- Holds two cable sockets on the bearing wall inside a motor, so that their plugs can be pushed on and pulled off by finger.
- Datum: shaft axis and the wall's rear face; angles seen from the shaft end.
- Sockets: centred on radius 26, at 0° and -54°. Bodies are 5 mm thick radially and 10 and 13 mm wide. Each snaps into a 1.5 mm panel. A catch 1.4 mm wide stands 1.2 mm out towards the axis and has to pass the panel.
- The wall has windows behind both sockets, and an M3 thread at radius 26, -27°.
- Room: the housing's bore is 62.5 mm. An encoder rim fills the middle to radius 20. Washers of 9 mm lie at radius 23.25, at 30° and -90°.
- About 105 °C; 1,500 a year.

Both sockets have to resist finger force, yet there is only one thread between them. A single arc-shaped plate carries both. Its outer edge, radius 31, lies 0.25 mm from the housing's bore, and this stops it turning about its one screw.

The sockets fix the thickness at 1.5 mm. Steel is far stiffer than plastic at that thickness, so I use stainless 304, which also needs no coating.

The openings are 5.2 mm by 10.2 and 13.2 mm, 0.1 mm free all round, each with a notch for the catch. At least 1.5 mm of metal remains round them. The inner edge at radius 20.5 clears the encoder, and the ends stop before its washers.

The outline is flat and irregular and the number small, so it is cut by laser without a tool and tumbled to take the burr off.

The model, in FreeCAD:

```python
"""Socket plate. Holds both sockets on the bearing wall. Its rim lies along the housing's bore, which keeps it from turning on its screw.

z points to the shaft end: z = 0 is the plate's free rear face, and its face at z = 1.5 lies on the wall.
"""

import math
import FreeCAD as App
import Part
from FreeCAD import Vector

M3_CLEAR = 3.4
SOCKET_R, PHASE_SOCKET_ANGLE, AUX_SOCKET_ANGLE = 26, 0, -54
PIN_PITCH, PHASE_WAYS, AUX_WAYS = 3, 3, 4
SOCKET_T = 5
CATCH_W = 1.4
CATCH_H = 1.2
PANEL_T, PANEL_RADII, PANEL_WEB, PANEL_PLAY = 1.5, (20.5, 31), 1.5, 0.1
WINDOW_R = SOCKET_R
WINDOW_ANGLES = (PHASE_SOCKET_ANGLE, AUX_SOCKET_ANGLE)


def polar(radius, angle, side=0):
    """A point at that radius and angle, moved sideways towards larger angles."""
    c, s = math.cos(math.radians(angle)), math.sin(math.radians(angle))
    return Vector(radius * c - side * s, radius * s + side * c, 0)


PANEL_SCREW = polar(WINDOW_R, sum(WINDOW_ANGLES) / 2)


def both_sides(side):
    return [(x, -y) for x, y in side] + side[::-1]


def socket_width(ways):
    return ways * PIN_PITCH + 1


def panel_cut_out(angle, ways):
    """Its corners, with the notch that the socket's catch passes."""
    thick, half, notch = SOCKET_T / 2 + PANEL_PLAY, socket_width(ways) / 2 + PANEL_PLAY, CATCH_W / 2 + 2 * PANEL_PLAY
    return [polar(SOCKET_R + x, angle, y) for x, y in both_sides([(-thick - CATCH_H, notch), (-thick, notch), (-thick, half), (thick, half)])]


def panel_end(angle, ways, way):
    side = way * (socket_width(ways) / 2 + PANEL_PLAY + PANEL_WEB)
    return [polar(math.sqrt(radius ** 2 - side ** 2), angle, side) for radius in PANEL_RADII]


PANEL_CUT_OUTS = [panel_cut_out(PHASE_SOCKET_ANGLE, PHASE_WAYS), panel_cut_out(AUX_SOCKET_ANGLE, AUX_WAYS)]
PANEL_ENDS = [panel_end(AUX_SOCKET_ANGLE, AUX_WAYS, -1), panel_end(PHASE_SOCKET_ANGLE, PHASE_WAYS, 1)]  # inner and outer corner of each

inner_arc, outer_arc = [
    Part.Arc(start, polar(radius, sum(WINDOW_ANGLES) / 2), end).toShape()
    for start, end, radius in zip(*PANEL_ENDS, PANEL_RADII)
]
aux_end, phase_end = [Part.LineSegment(*corners).toShape() for corners in PANEL_ENDS]
outline = Part.Wire([outer_arc, phase_end, inner_arc, aux_end])
plate = Part.Face(outline).extrude(Vector(0, 0, PANEL_T))

for corners in PANEL_CUT_OUTS:
    cut_out = Part.Face(Part.makePolygon(corners + corners[:1]))
    plate = plate.cut(cut_out.extrude(Vector(0, 0, PANEL_T)))
plate = plate.cut(Part.makeCylinder(M3_CLEAR / 2, PANEL_T, PANEL_SCREW))

result = plate
Part.show(result)
```
